Each mast roller of a lifting carriage turns on a short axle fixed to a 12.7 mm steel cheek. The datum is the cheek's outer face.

- The cheek has a 25.6 mm hole, and its inner side stays within reach.
- The roller's bearing is 25 × 47 × 16 mm and starts 9 mm out. A 25 × 1.2 mm circlip keeps it on.
- The roller puts 6 kN across the axle, 17 mm out.
- A side-thrust button slides on a rail web 36.5 mm out. Its 5 mm head sits on an M12 stem with 3 mm of plain neck, and the stem passes through the axle's centre.
- The stem is adjusted from inside the cheek, up to 2.5 mm inward, and locked there by a nut.

Make 480 a year for indoor use.

One turned piece has to be axle, weld spigot and adjusting nut. S355 suits all three: it welds well and carries the load, which bends the 25.4 mm spigot with about 67 MPa at the cheek's face.

The spigot passes through the cheek and stands 6 mm out inside, where it is welded and gives the lock nut a seat. Outside, a 30 mm collar, 9 mm long, stops the bearing. The journal is 24.99 mm, so the bearing slides on, and a groove for the circlip follows. The whole outer end is 28.4 mm long and leaves the button room to move inward.

The M12 thread runs only from 4.4 to 24.4 mm outside the cheek, away from the heat of the weld. Behind it the bore opens to 12.5 mm. At the outer mouth a 4 mm deep counterbore takes the stem's unthreaded neck; without it, the button could not be moved further inward.

The part in build123d (millimetres):

```python
"""Roller stub. z = 0 is the cheek's outer face; the spigot is welded on the inside, and the thread lies away from the weld, behind a counterbore."""

from build123d import *

HALF = 12.7
AXLE_HOLE = 12.5
CLIP_GROOVE = 23.9
CLIP_SLOT = 1.3
CLIP_EDGE = 2
RACE_ID = 25
RACE_W = 16
STUB_D = RACE_ID - 0.01
STUB_COLLAR_D, STUB_COLLAR, STUB_SPIGOT, STUB_TAIL = 30, 9, 25.4, HALF + 6
STUB_RELIEF, STUB_TAP = 4, 24  # from the stub's face: the room for the button's plain neck, and the end of the thread
STUB_L = STUB_COLLAR + RACE_W + 0.1 + CLIP_SLOT + CLIP_EDGE


def turned(profile):
    """A body of revolution about z from its half section: (diameter, z) all round."""
    with BuildPart() as part:
        with BuildSketch(Plane.XZ):
            with BuildLine():
                Polyline([(d / 2, z) for d, z in profile], close=True)
            make_face()
        revolve(axis=Axis.Z)
    return part.part


def clip_end(d, groove):
    """The end of a 25 mm pin, from its tip back to the circlip groove that starts at this z."""
    tip = groove + CLIP_SLOT + CLIP_EDGE
    return [(d - 1, tip), (d, tip - 0.5), (d, groove + CLIP_SLOT), (CLIP_GROOVE, groove + CLIP_SLOT), (CLIP_GROOVE, groove), (d, groove)]


tap, relief = STUB_L - STUB_TAP, STUB_L - STUB_RELIEF
with BuildPart() as stub:
    add(turned([(12, tap), (12, relief), (AXLE_HOLE, relief), (AXLE_HOLE, STUB_L), *clip_end(STUB_D, STUB_L - CLIP_EDGE - CLIP_SLOT), (STUB_D, STUB_COLLAR), (STUB_COLLAR_D, STUB_COLLAR), (STUB_COLLAR_D, 0),
                (STUB_SPIGOT, 0), (STUB_SPIGOT, 1 - STUB_TAIL), (STUB_SPIGOT - 2, -STUB_TAIL), (AXLE_HOLE, -STUB_TAIL), (AXLE_HOLE, tap)]))

result = stub.part
```
